This is the core of a keyless drill chuck. It joins the drill's spindle to the clamping screw and carries a rotating sleeve. Positions run forward from its rear face.

- Spindle: DIN 238 B16 arbor, 1:20, 15.733 mm at a plane 2.5 mm behind the face; it ends 21.5 mm in.
- Clamping screw: M12 x 1.25 left-hand. Its rear end travels from 22 to 40 mm; its head must stop on the body at 46.8 mm.
- Sleeve: bores of 22 mm (21.2 to 24 mm) and 31.5 mm (from 38.7 mm), 26 mm between them.
- Thrust: 15 kN forward, through 3 mm balls on a 28.5 mm circle centred at 40.2 mm.
- Pawl: 5.3 mm wide, centred at 27 mm, shaped for 35 teeth of module 0.7 and 25°; 1.2 kN tangentially.
- Hand-grip ring: 22 mm bore, 20 mm across two flats, from 7 to 17.7 mm, with a DIN 471 22 x 1.2 circlip behind.
- Jaw guide: starts at 45.1 mm, bore 20.7 mm.
- Greased; 20,000 a year.

Balls, pawl and taper need hard faces, while the core takes hammer blows. I turn the body from 16MnCr5 bar, case-harden it and grind the taper, lands, race and flange.

The balls push on a flange 3.3 mm thick. At 15 kN its root shears at 15,000 / (π x 25.45 x 3.3) = 57 MPa. The two lands are 21.96 and 31.46 mm, which gives the sleeve 0.04 mm of play, and they are ground in one holding so that they share an axis.

The teeth are hobbed. Ahead of them I leave a 22.3 mm neck, below the 22.75 mm tooth root, so the hob can run out. At the taper's inner end a 15.2 mm relief does the same for the grinding wheel.

The flats are 19.92 mm across and end at 17.7 mm, where their ends stop the grip ring. An 18 mm boss reaches to 46.8 mm and stops the screw's head. The tapped length is 23.3 mm.

CAD program (CadQuery, mm):

```python
"""Body."""

from math import acos, cos, degrees, radians, sin, tan
import cadquery as cq

SHUT_L = 89.3
STROKE = 18  # of the clamping screw
FIT = 0.04  # play of the ground lands
EDGE, CORNER = 0.3, 0.5  # broken edges, and inside corners of hardened pieces
LEVER_HOLE_ANGLE = 172
RING_Z = 7
RING_L = 14
LAND_BORE, FLATS = 22, 20  # a slip fit with two flats, which leaves the taper as ground
RECESS_DEPTH = 3.3
CLIP_D = 21
CLIP_GROOVE_W = 1.3
B16_D, B16_L, B16_TAPER = 15.733, 24, 0.05  # DIN 238 B16: gauge diameter, length and taper
SHORTENED = 2.5  # at the mouth: the gauge plane lies so far behind the body, and a standard arbor goes 21.5 in
SOCKET_D, SOCKET_END_D, SOCKET_L = B16_D - B16_TAPER * SHORTENED, B16_D - B16_TAPER * B16_L, B16_L - SHORTENED
RELIEF_D, RELIEF_END = 15.2, SOCKET_L + 2
LAND_D, LEAD = LAND_BORE - FIT, 0.5  # carries the hand-grip ring and the sleeve's rear end
BODY_FLATS, FLATS_END = FLATS - 2 * FIT, RING_Z + RING_L - RECESS_DEPTH
TEETH, MODULE, FLANK, TEETH_D = 35, 0.7, 25, 25  # stub teeth, 0.9 thick at the tip and 1.6 at the root
ROOT_D, BASE_D = MODULE * (TEETH - 2.5), MODULE * TEETH * cos(radians(FLANK))
TEETH_Z, TEETH_END = 24.3, 29.6
TOOTH_ANGLE = 21.4
FLATS_ANGLE = LEVER_HOLE_ANGLE - TOOTH_ANGLE
NECK_D, RACE_Z = 22.3, 37.6  # run-out for the hob
RACE_D, RACE_BORE = 25.45, 31.5
FLANGE_D, FLANGE_Z, FLANGE_END, BOSS_D = RACE_BORE - FIT, 41.7, 45, 18
SCREW_D = 12
RACE_R = 1.55
JAW_L = 20
JAW_Z = SHUT_L - JAW_L
HEAD_BACK = 4.5
BODY_L = JAW_Z - STROKE - HEAD_BACK  # its boss stops the head


def polar(r, angle):
    return r * cos(radians(angle)), r * sin(radians(angle))


def circle_at(d, z):
    """A filter for the round edge of diameter d at height z."""
    return lambda e: e.geomType() == "CIRCLE" and abs(e.radius() - d / 2) < 1e-4 and abs(e.Center().z - z) < 1e-4


def tooth():
    """An involute tooth that points along x."""
    def flank(d):
        angle, at_pitch = acos(BASE_D / d), radians(FLANK)
        return polar(d / 2, 90 / TEETH + degrees(tan(at_pitch) - at_pitch - tan(angle) + angle))

    foot, middle, top = flank(BASE_D), flank((BASE_D + TEETH_D) / 2), flank(TEETH_D)
    return (
        cq.Workplane("XY", origin=(0, 0, TEETH_Z))
        .moveTo(*foot)
        .threePointArc(middle, top)
        .lineTo(top[0], -top[1])
        .threePointArc((middle[0], -middle[1]), (foot[0], -foot[1]))
        .lineTo(foot[0] - MODULE, -foot[1])
        .lineTo(foot[0] - MODULE, foot[1])
        .close()
        .extrude(TEETH_END - TEETH_Z)
        .val()
    )


section = [
    (SOCKET_D + 2 * EDGE, 0), (LAND_D - 2 * LEAD, 0), (LAND_D, LEAD), (LAND_D, RING_Z - CLIP_GROOVE_W),
    (CLIP_D, RING_Z - CLIP_GROOVE_W), (CLIP_D, RING_Z), (LAND_D, RING_Z), (LAND_D, TEETH_Z), (ROOT_D, TEETH_Z),
    (ROOT_D, TEETH_END), (NECK_D, TEETH_END), (NECK_D, RACE_Z), (RACE_D - 2 * EDGE, RACE_Z), (RACE_D, RACE_Z + EDGE),
    (RACE_D, FLANGE_Z), (FLANGE_D - 2 * EDGE, FLANGE_Z), (FLANGE_D, FLANGE_Z + EDGE),
    (FLANGE_D, FLANGE_END), (BOSS_D, FLANGE_END), (BOSS_D, BODY_L), (SCREW_D, BODY_L),
    (SCREW_D, RELIEF_END), (RELIEF_D, RELIEF_END), (RELIEF_D, SOCKET_L), (SOCKET_END_D, SOCKET_L),
    (SOCKET_D - B16_TAPER * EDGE, EDGE),
]  # diameter, z
body = (
    cq.Workplane("XZ")
    .polyline([(d / 2, z) for d, z in section])
    .close()
    .revolve(360, (0, 0, 0), (0, 1, 0))
)
body = body.edges().filter(circle_at(RACE_D, FLANGE_Z)).fillet(RACE_R)
body = body.edges().filter(circle_at(BOSS_D, FLANGE_END)).fillet(CORNER)

# lock teeth
one_tooth = tooth()
teeth = (
    cq.Workplane("XY")
    .polarArray(0, 0, 360, TEETH)
    .eachpoint(lambda loc: one_tooth.moved(loc), useLocalCoordinates=True)
)
body = body.union(teeth)

# flats for the hand-grip ring
flats = (
    cq.Workplane("XY")
    .polarArray(BODY_FLATS / 2, FLATS_ANGLE, 360, 2)
    .box(LAND_D, LAND_D, FLATS_END, centered=(False, True, False), combine=False)
)
result = body.cut(flats)
```
